Two wheels on a fixed, painted 12 mm axle must be kept at their distance from the frame of a mobile parts washer. On each side there are 28 mm between the painted face of the axle's bracket and the wheel's hub, which is 22 mm across and turns at walking pace; the part that fills this gap may be pressed by a sideways push of 100 N, gets wet with cleaner and is never greased, and 6,000 are needed a year.

The spacer only fills a gap and rubs lightly against a turning hub, so a plain piece of tube does the job. It is sawn from HDPE tube, which slides on steel without grease, doesn't rust and is soft enough to spare the bracket's paint.

At 27.5 mm it is 0.5 mm shorter than the gap, so the wheel is never pinched. The 13 mm bore leaves 0.5 mm all round the axle, enough for the paint on it. The outside is 16 mm, which keeps the whole end face on the 22 mm hub.

The 1.5 mm wall gives an end face of 68 mm². A sideways push of 100 N makes 100 / 68 = 1.5 MPa, little for this plastic.

The part in CadQuery (millimetres):

```python
"""Wheel spacer."""

import cadquery as cq

WHEEL_HUB = 40
WHEEL_X = 179
BRACKET_X = 128
BRACKET_T = 3
SPACER_D, SPACER_WALL = 16, 1.5
SPACER_L = WHEEL_X - WHEEL_HUB / 2 - BRACKET_X - BRACKET_T - 0.5

bore = SPACER_D - 2 * SPACER_WALL

result = cq.Workplane("XY").circle(SPACER_D / 2).circle(bore / 2).extrude(SPACER_L)
```
